- Job: stiffen the corner where a horizontal caster seat meets an upright cross beam, in a welded steel frame.
- Datum: the beam's front face (x = 0) and the floor plate's top (z = 0). The seat's underside is at z = 66.
- Beam, seat and floor plate are welded to each other; their seams run along the corners.
- Three of these stand side by side, 60 mm apart. Cables pass through the beam between them.
- A caster pair pushes the seat up at x = 78, with an estimated 4,850 N in hard braking. Count a third for each.
- A moving rocker has its nearest face at x = 24.5.
- 3,000 a year, painted with the frame.

A third of the push is 1,617 N, acting 78 mm ahead of the beam. Without a rib that moment would bend seat and beam at their corner. An upright plate takes it in its own plane.

The rib is laser-cut from 8 mm S355 and needs no further machining. It fills the full 66 mm between floor plate and seat, so it can be welded to both as well as to the beam. It is 22 mm long, which leaves 2.5 mm to the rocker.

The two corners at the beam are clipped by 7 mm to clear the seams that are already there. That leaves 52 mm of edge on the beam. If the rib carried its whole share alone, the stress there would be 1,617 x 78 / (8 x 52² / 6) = 35 MPa, low for S355.

CAD program (CadQuery, mm):

```python
"""Front rib."""

import cadquery as cq

CLEARANCE = 25
FLOOR_T = 4
WEB_T = 8
FLOOR_Z = CLEARANCE + FLOOR_T
SEAT_Z = 95
PIVOT_X = 234
PIVOT_REACH = 20
BEAM_X = PIVOT_X + PIVOT_REACH
FRONT_RIB = (22, 7)


def make_front_rib():
    """Ties the seat to beam and floor plate; its clipped corners clear their seams.

    Drawn flat, with its height as y: the beam's front face is at x = 262, the floor plate's top at y = 29.
    """
    (length, clip), back = FRONT_RIB, BEAM_X + WEB_T
    return (
        cq.Workplane("XY", origin=(back, FLOOR_Z, 0))
        .rect(length, SEAT_Z - FLOOR_Z, centered=False)
        .extrude(WEB_T)
        .edges("|Z and <X")
        .chamfer(clip)
    )


result = make_front_rib()
```
